A pallet stacker's carriage climbs between two uprights, and this is the left one, 200 a year. Measured from the floor and the truck's centre line, it stands on a leg 90 mm wide, centred at 210 mm, whose top is at 70 mm. Two carriage rollers, 75.4 mm in diameter and 316 mm apart, run in it from 203 to 227 mm off centre, with their centres between 129 and 1,485 mm high. They push forward and back with up to 11 kN each, and side buttons reach out to 233.6 mm. The plate that carries the rollers ends at 200 mm, and the carriage is lowered in from above. A crossmember at 1,493 to 1,553 mm and two body ties, at 280 to 380 and 760 to 860 mm, join its rear face, and a lug beside the crossmember laps its outer face.

The rollers need two facing tracks, a side face for the buttons and an open top. A channel gives all of these in one section, 100 x 40 mm with 12 mm walls. No standard rolled channel has this section, and rolled ones vary in width by more than the rollers' play. So the upright is milled from S355 flat bar, 100 x 40 mm: the groove, 28 mm deep, is roughed out, the bar is straightened, and the groove is then finished to 76 ±0.1 mm wide.

- The inside is 76 mm wide, which leaves the rollers 0.6 mm of play.
- The web's inner face lies at 234 mm, 0.4 mm from the buttons. The flanges end at 206 mm, 6 mm clear of the roller plate.
- The rollers' couple is 11 kN x 316 mm = 3.5 kN m. With W = 46,200 mm³ that gives 75 MPa.
- A roller presses on the flange about 19 mm from the web. Spread over some 80 mm of track, this bends the 12 mm flange to about 110 MPa.
- The length is 1,490 mm, from the leg to 7 mm above the crossmember.

There are no holes, since everything that joins it is welded.

The model, in build123d:

```python
"""Left upright. The origin lies at its foot, in the middle of the web's outer face: 70 mm above the floor and 246 mm left of the truck's centre line, to which y points."""

from build123d import *

LEG_TOP = 70
MAST_Y = (104, 204)
MAST_TOP = 1560
FLANGE_W = 40
CHANNEL_T = 12
Y = Vector(0, 1, 0)
CUT = Mode.SUBTRACT


def span(width, middle=0):
    return middle - width / 2, middle + width / 2


def size(pair):
    return pair[1] - pair[0]


def oblong(us, vs, radius=0):
    return [(us[0], vs[0], radius), (us[1], vs[0], radius), (us[1], vs[1], radius), (us[0], vs[1], radius)]


def outline(points):
    """A sketch through points (u, v) or (u, v, corner radius)."""
    with BuildSketch() as sketch:
        Polygon(*[p[:2] for p in points], align=None)
        for u, v, radius in (p for p in points if len(p) == 3 and p[2]):
            fillet(sketch.vertices().sort_by_distance((u, v, 0))[0], radius)
    return sketch.sketch


def push(sketch, along, ends, mode=Mode.ADD):
    """Extrudes a sketch between two ends along "x" (it lies in y, z), "y" (x, z), "z" (x, y) or a plane's normal."""
    plane = {"x": Plane.YZ, "y": Plane.XZ, "z": Plane.XY}[along] if isinstance(along, str) else along
    way = Y if isinstance(along, str) and along == "y" else plane.z_dir
    extrude(Pos(way * ends[0]) * (plane * sketch), amount=size(ends), dir=way, mode=mode)


def slab(points, along, ends, mode=Mode.ADD):
    push(outline(points), along, ends, mode)


def block(xs, ys, zs, mode=Mode.ADD, radius=0):
    slab(oblong(xs, ys, radius), "z", zs, mode)


def rounds(diameter, centres, along, ends, mode=Mode.ADD):
    with BuildSketch() as sketch:
        with Locations(*centres):
            Circle(diameter / 2)
    push(sketch.sketch, along, ends, mode)


def holes(diameter, centres, along, ends):
    rounds(diameter, centres, along, ends, CUT)


screws = []

with BuildPart() as part:
    block(span(size(MAST_Y)), (0, FLANGE_W), (0, MAST_TOP - LEG_TOP))
    block(span(size(MAST_Y) - 2 * CHANNEL_T), (CHANNEL_T, FLANGE_W), (0, MAST_TOP - LEG_TOP), CUT)
    if screws:
        holes(5, screws, "y", (0, CHANNEL_T))

result = part.part
```
